Design the lever of a ratchet tensioner. The datum is the axis of the barrel that it turns on; gear, pawl and plunger are centred on the lever's mid-plane.

- Barrel: 36 mm, with a 36.28 mm seat that has to pass through one side.
- Gear on the barrel: 70 mm across, 13 mm wide.
- Pawl: 12 mm wide, on a pin 58 mm out. It reaches 22 mm beyond the pin towards the grip, and its arms swing out above and below.
- Pawl pin: 10.1 mm and knurled at one end, 7.9 mm at the other, with 15 mm heads. It grips 28 mm across the lever and is riveted.
- Detent plunger: 11.8 mm, sliding along the lever's centre line. Its back moves between 109 and 114 mm, with a 7.2 mm spring behind it that ends at 116.4 mm.

A hand pulls at 300 mm, and at worst with 600 N on the end. Reach is limited to 380 mm. The user ties the lever down with 3 mm wire. Outdoor use; 50,000 a year.

A lever of this shape, in this number, is a drop forging. C45, quenched and tempered, is strong enough. Parting in the plane of swing lets the dies sink a recess into each face, so the shank becomes an I-section: a 5 mm web with flanges 3 to 4 mm thick. With 600 N at the tip, 342 mm out, the shank sees 109 N·m at 160 mm and roughly 70 MPa.

The head is 33 mm thick. A milled fork, 14 mm wide and running to 85 mm, leaves two 9.5 mm cheeks astride gear and pawl. Their 36.4 mm bores pass the barrel's seat.

The pin's holes differ: 10 mm for the knurl to grip, 8 mm for the tail. Recesses 2.5 mm deep bring the cheeks to the pin's 28 mm grip.

The plunger's pocket is 12 mm across and keeps its full width to 115 mm. It is drilled through the open fork, and its drill point centres the spring. A slot of 18 × 4 mm near the tip takes the wire.

CAD program (CadQuery, mm):

```python
"""Handle."""

from math import radians, tan
import cadquery as cq

HANDLE_DRAFT = 5
REACH, HEAD_R, HEAD_W, HEAD_BORE = 342, 36, 33, 36.4
ROOT_H, TIP_H, TIP_R, EDGE_R = 51, 13.5, 5, 1.5
WAIST_FROM, WAIST_TO, WAIST_R, SHANK_W, TIP_W = 97, 160, 30, 13, 10
RAMP_FROM, RAMP_TO, RECESS_TO, WEB, FLANGE = 100, 131, 337, 5, 4.2
FORK_W, FORK_END = 14, 85
SLOT_AT, SLOT_L, SLOT_W = 320, 18, 4
PIVOT, SEAT_D, SEAT_DEPTH = 58, 26, 2.5
POCKET_D, POCKET_END, DRILL_POINT = 12, 115, 118  # wide enough for a drill that reaches through the whole fork
POCKET_TIP = POCKET_END + POCKET_D / 2 / tan(radians(DRILL_POINT / 2))
PIVOT_HOLE = 10
TAIL_HOLE = 8


def half_height(x):
    """Of the handle's tapered shank, at the parting."""
    return (ROOT_H + (TIP_H - ROOT_H) * x / REACH) / 2


def handle_forging():
    """The handle before it is machined, parted on XY."""
    depth = (HEAD_W - WEB) / 2
    near, far = (half_height(x) - FLANGE for x in (FORK_END, RECESS_TO))
    ramp = (
        cq.Workplane("XZ")
        .polyline([(0, WEB / 2), (RAMP_TO, WEB / 2), (RAMP_FROM, HEAD_W / 2), (0, HEAD_W / 2)])
        .close()
        .extrude(HEAD_R, both=True)
    )
    # drawn at the floor, widened to the mouth and drafted back down
    recess = (
        cq.Workplane("XY", origin=(0, 0, HEAD_W / 2))
        .polyline([(FORK_END, -near), (RECESS_TO, -far), (RECESS_TO, far), (FORK_END, near)])
        .close()
        .offset2D(depth * tan(radians(HANDLE_DRAFT)), "intersection")
        .extrude(-depth, taper=HANDLE_DRAFT)
        .cut(ramp)
        .edges("not >Z")
        .fillet(EDGE_R)
    )

    outline = (
        cq.Sketch()
        .circle(HEAD_R)
        .polygon([(0, -ROOT_H / 2), (REACH, -TIP_H / 2), (REACH, TIP_H / 2), (0, ROOT_H / 2), (0, -ROOT_H / 2)])
        .clean()
        .vertices()
        .fillet(TIP_R)
    )
    waist = (
        cq.Sketch()
        .polygon([(FORK_END, HEAD_W / 2), (WAIST_FROM, HEAD_W / 2), (WAIST_TO, SHANK_W / 2), (REACH + 1, TIP_W / 2),
                  (REACH + 1, HEAD_W), (FORK_END, HEAD_W), (FORK_END, HEAD_W / 2)])
        .vertices(cq.selectors.BoxSelector((WAIST_FROM - 1, 0, -1), (WAIST_TO + 1, HEAD_W, 1)))
        .fillet(WAIST_R)
    )
    seat = cq.Solid.makeCone(
        SEAT_D / 2 - 1, SEAT_D / 2, SEAT_DEPTH, pnt=cq.Vector(PIVOT, 0, HEAD_W / 2 - SEAT_DEPTH)
    )
    return (
        cq.Workplane("XY")
        .placeSketch(outline)
        .extrude(HEAD_W / 2, taper=HANDLE_DRAFT)
        .cut(cq.Workplane("XZ").placeSketch(waist).extrude(HEAD_R, both=True))
        .faces()
        .filter(lambda face: abs(face.normalAt().z) < 0.5)
        .edges()
        .filter(lambda edge: edge.BoundingBox().zmin > 1)
        .fillet(EDGE_R)
        .cut(recess)
        .cut(seat)
        .mirror("XY", union=True)
    )


fork = cq.Workplane("XZ").slot2D(2 * FORK_END, FORK_W).extrude(HEAD_R + 1, both=True)
holes = (
    cq.Workplane("XY")
    .circle(HEAD_BORE / 2)
    .moveTo(PIVOT, 0)
    .circle(TAIL_HOLE / 2)
    .moveTo(SLOT_AT, 0)
    .slot2D(SLOT_L, SLOT_W)
    .extrude(HEAD_W, both=True)
)
pivot_hole = cq.Workplane("XY").moveTo(PIVOT, 0).circle(PIVOT_HOLE / 2).extrude(HEAD_W)
# the detent's pocket
pocket = (
    cq.Workplane("XY")
    .polyline([(PIVOT, 0), (POCKET_TIP, 0), (POCKET_END, POCKET_D / 2), (PIVOT, POCKET_D / 2)])
    .close()
    .revolve(360, (0, 0, 0), (1, 0, 0))
)

result = handle_forging().cut(fork).cut(holes).cut(pivot_hole).cut(pocket)
```
